Background: a small gear motor steers a robot's front wheel through one open gear stage. Design the gear on the motor's shaft. Depths are measured down from the motor's mounting face.
- Driven gear: 76 teeth, module 2, 20 degrees, 94 mm from the shaft's axis, between depths 16 and 32.
- Shaft: 12 mm, ending at depth 32, with a flat 5 mm from the axis between depths 7 and 32.
- The motor's spigot ends at depth 4. The plate round it is 6 mm thick and has a 32.3 mm hole.
- A guard's floor lies at depth 35.5.
- Peak torque on the driven gear is 26 N m, in both directions, at up to 14 rpm there.
- Play must stay small, for steering accuracy.
- Damp air, greased teeth.
- 500 pieces a year.

A centre distance of 94 mm at module 2 leaves 18 teeth. The peak torque puts 26 / 0.076 = 342 N on a tooth. Over 16 mm of common width the root stress is about 36 MPa, so C45 needs no hardening. The blank is turned, the teeth are hobbed, and the part is blackened.

The teeth are 18 mm wide and overlap the gear by 1 mm at each end, so a small error in height costs no contact. They are thinned by 0.1 mm for backlash.

A boss of 28 mm diameter stands 10 mm above the teeth. It reaches up into the plate's hole and stops 1 mm short of the motor's spigot. This puts the M6 set screw clear of the teeth, at depth 10, where it meets the shaft's flat. The bore is 12 mm and runs the full 28 mm length. Below, 2.5 mm remain to the guard.

The model, in FreeCAD:

```python
"""Steering pinion. z runs up from the lower end of the teeth, which lies at depth 33."""

import math
import FreeCAD as App
import Part
from FreeCAD import Vector

X, Z = Vector(1, 0, 0), Vector(0, 0, 1)

MODULE = 2
PINION_TEETH = 18
BACKLASH = 0.1
PINION_WIDE = 18
PINION_BLANK = [(6, 0.5), (6.5, 0), (14, 0), (14, 27.5), (13.5, 28), (6.5, 28), (6, 27.5)]
PINION_SCREW = Vector(14, 0, 23)


def teeth(count):
    """An involute wheel of 20 degrees, with a tooth on +x."""
    pitch = MODULE * count / 2
    base, tip, root = pitch * math.cos(math.radians(20)), pitch + MODULE, pitch - 1.25 * MODULE

    def involute(radius):
        angle = math.acos(min(base / radius, 1))
        return math.tan(angle) - angle

    def point(radius, tooth, side):
        angle = 2 * math.pi * tooth / count + side * ((math.pi * MODULE / 2 - BACKLASH) / (2 * pitch) + involute(pitch) - involute(radius))
        return Vector(radius * math.cos(angle), radius * math.sin(angle), 0)

    start = max(base, root)
    radii = [start + (tip - start) * (k / 4) ** 1.5 for k in range(5)]

    def flank(tooth, side):
        curve = Part.BSplineCurve()
        curve.interpolate([point(r, tooth, side) for r in radii])
        return curve.toShape()

    edges = []
    for k in range(count):
        if base > root:
            edges.append(Part.makeLine(point(root, k, -1), point(start, k, -1)))
        edges.append(flank(k, -1))
        edges.append(Part.Arc(*(point(tip, k, side) for side in (-1, 0, 1))).toShape())
        edges.append(flank(k, 1))
        if base > root:
            edges.append(Part.makeLine(point(start, k, 1), point(root, k, 1)))
        edges.append(Part.Arc(point(root, k, 1), point(root, k + 0.5, 0), point(root, k + 1, -1)).toShape())
    return Part.Face(Part.Wire(edges))


pinion = teeth(PINION_TEETH).extrude(Z * PINION_WIDE)
pinion = pinion.cut(Part.makeCylinder(10, 2 * PINION_WIDE, Vector(0, 0, -PINION_WIDE)))

section = [Vector(r, 0, z) for r, z in PINION_BLANK]
hub = Part.Face(Part.makePolygon(section + section[:1])).revolve(Vector(0, 0, 0), Z, 360)
pinion = pinion.fuse(hub).removeSplitter()

pinion = pinion.cut(Part.makeCylinder(3, 24, PINION_SCREW - X * 12, X))

result = pinion
Part.show(result)
```
